A toothed belt drives a carriage along a beam. At the far end it turns round an idler pulley, and this part carries that pulley and lets us tension the belt. It doesn't rotate.

All positions are along its axis, from the pulley's middle:
- The pulley is 64 mm wide and runs on two 6208 bearings (bore 40 mm, width 18 mm), flush with its faces. Their inner rings stand still and must be held endways.
- The beam's side plates lie from 130 to 140 mm on each side. Level slots 40.5 mm wide guide the part's ends.
- Two M16 bolts, parallel to the belt and at ±110 mm, draw the part outward. They turn in plain holes in fixed blocks.

The two belt runs together pull up to 6 kN. Sixty a year are needed.

C45 round bar, turned and then blackened, gives the bearing seat and the guided ends in one piece.

The length is 286 mm, so each end stands 3 mm proud of its side plate. The middle is 40.01 mm in diameter for a light press under the inner rings. Beyond 40 mm from the middle it drops to 39.8 mm, so the bearings slide on easily and the ends run freely in the 40.5 mm slots. Circlip grooves at ±32 mm hold both bearings.

The M16 threads go straight across the axle at ±110 mm. Turning the two bolts tensions the belt and also squares the pulley.

Each bolt carries 3 kN. At the groove, 78 mm inboard, the bending moment is 234 N·m on a 37.5 mm diameter, or 45 MPa. The cross holes lie where the bending moment is almost nil.

The model, in CadQuery:

```python
"""Idler axle."""

import math
import cadquery as cq

BEAM_W = 280
SIDE_T = 10
BEAM_IN = BEAM_W - 2 * SIDE_T
PULLEY_W = 64
SHAFT = 40
TENSION_BLOCK = (100, 200, 40)
TENSION_Y = (BEAM_IN - TENSION_BLOCK[2]) / 2
BOTH = (-1, 1)


def turned(profile):
    """Revolves (diameter, height) corners about z."""
    points = [(d / 2, z) for d, z in profile]
    return cq.Workplane("XZ").polyline(points).close().revolve(360, (0, 0, 0), (0, 1, 0))


def circlip_grooves(body, d, faces):
    """DIN 471 grooves; each begins at a face and runs away from the middle."""
    root, wide = CIRCLIPS[d][1:3]
    for z in faces:
        far = z + math.copysign(wide, z)
        body = body.cut(turned([(root, z), (d + 2, z), (d + 2, far), (root, far)]))
    return body


CIRCLIPS = {25: (1.2, 23.9, 1.3), 30: (1.5, 28.6, 1.6), 40: (1.75, 37.5, 1.85)}  # thickness, groove diameter and width
SEAT_FIT, SEAT_END = 0.01, 40  # k6 under a bearing's inner ring; the middle of an axle to the seat's lead-in

half = [(0, 143), (SHAFT - 2.2, 143), (SHAFT - 0.2, 142), (SHAFT - 0.2, SEAT_END), (SHAFT + SEAT_FIT, SEAT_END - 1)]
axle = turned(half + [(d, -z) for d, z in half[::-1]])
axle = circlip_grooves(axle, SHAFT, (-PULLEY_W / 2, PULLEY_W / 2))
holes = (
    cq.Workplane("YZ")
    .pushPoints([(0, s * TENSION_Y) for s in BOTH])
    .circle(16 / 2)
    .extrude(SHAFT / 2, both=True)
)

result = axle.cut(holes)
```
